Design the conductor that carries 3 A through the sealed end of a vacuum feedthrough. The datum is the vacuum face of a thin Kovar cap with a 2.45 mm hole, which the pin must close leak-tight.

On the vacuum side, a push-on connector needs 8 mm of straight 2.4 mm pin, and nothing may reach beyond 14 mm. On the air side, the pin runs free through a ceramic bore of 2.7 mm. It ends in a socket contact, a tube 2.2 mm outside and 1.5 mm inside, whose root lies 20.5 mm from the datum. The contact's slits start 3.5 mm further on and must stay free.

Pin and contact enter from the vacuum side. The connector pushes with 50 N toward the air, the plug with 15 N the other way. Keep the pin under 5 milliohms. It sees −100 to 300 °C. 1,000 a year.

The cap is Kovar, so the pin is too, and their weld sees no difference in expansion. Below about −80 °C some melts of Kovar turn to martensite and grow, so the rod must come from a melt that has passed the transformation test at −100 °C. Its resistance is acceptable at 20 °C: 0.49 µΩ·m × 31.3 mm / 4.5 mm² is 3.4 mΩ. At 300 °C Kovar has about 0.9 µΩ·m and the pin 6.2 mΩ, over the limit of 5. So the pin as drawn fails hot, and the rod needs a 1 mm copper core, which brings it to 1.2 mΩ at 300 °C. The core runs from vacuum to air, so its bond to the Kovar must be leak-tight too.

Both ends are turned on a length of 3.2 mm rod. Plunge grinding then brings it to 2.4 mm on each side of a collar left at full size, and takes off drawing flaws that could leak. The collar stops the pin on the cap and carries the 50 N at 15 MPa. It is 0.55 mm high with a sloping front, and melts down into the laser weld's fillet.

The pin stands 10.8 mm out from the cap, with 9 mm straight between collar and full-round tip. Toward the air it has 0.15 mm a side in the ceramic.

A 1.45 × 2.5 mm spigot carries the contact, whose root stops on the shoulder. It ends 1 mm before the slits. The weak direction is sideways, so the tip needs a guard until it is fitted.

The model, in FreeCAD:

```python
"""Centre pin. z runs from its vacuum tip toward the air; the cap's vacuum face is at z = 10.8. The round end takes a 2.4 push-on connector. The collar seats on the cap and melts down to the weld's fillet."""

import math

import FreeCAD as App
import Part
from FreeCAD import Vector

EDGE = 0.15
FIT_PLAY = 0.05  # where metal slips into metal, to be welded or brazed
SHELL_L = 33.5
SOCKET_DEPTH = 3.4
CAP_PROUD = 0.4
PIN_D, PIN_PROUD = 2.4, 11.2
COLLAR_D, COLLAR_H = 3.2, 0.55
SOCKET_L = 10
SOCKET_BORE = 1.5
SPIGOT_L = 2.5
SPIGOT_D = SOCKET_BORE - FIT_PLAY
SOCKET_Z = SHELL_L - SOCKET_DEPTH - SOCKET_L
COLLAR_END = PIN_PROUD - CAP_PROUD
PIN_L = PIN_PROUD + SOCKET_Z


def half_section(*points):
    """Outline of a round piece, from (diameter, z) points."""
    return Part.makePolygon([Vector(d / 2, 0, z) for d, z in points])


outline = half_section((PIN_D, PIN_D / 2), (PIN_D, COLLAR_END - COLLAR_H), (COLLAR_D, COLLAR_END - EDGE),
                       (COLLAR_D, COLLAR_END), (PIN_D, COLLAR_END), (PIN_D, PIN_L), (SPIGOT_D, PIN_L),
                       (SPIGOT_D, PIN_L + SPIGOT_L - EDGE), (SPIGOT_D - 2 * EDGE, PIN_L + SPIGOT_L),
                       (0, PIN_L + SPIGOT_L), (0, 0))
r = PIN_D / 2
round_end = Part.Arc(Vector(0, 0, 0),
                     Vector(r * math.sqrt(0.5), 0, r - r * math.sqrt(0.5)),
                     Vector(r, 0, r)).toShape()
section = Part.Face(Part.Wire(outline.Edges + [round_end]))
pin = section.revolve(Vector(0, 0, 0), Vector(0, 0, 1), 360)

result = pin
Part.show(result)
```
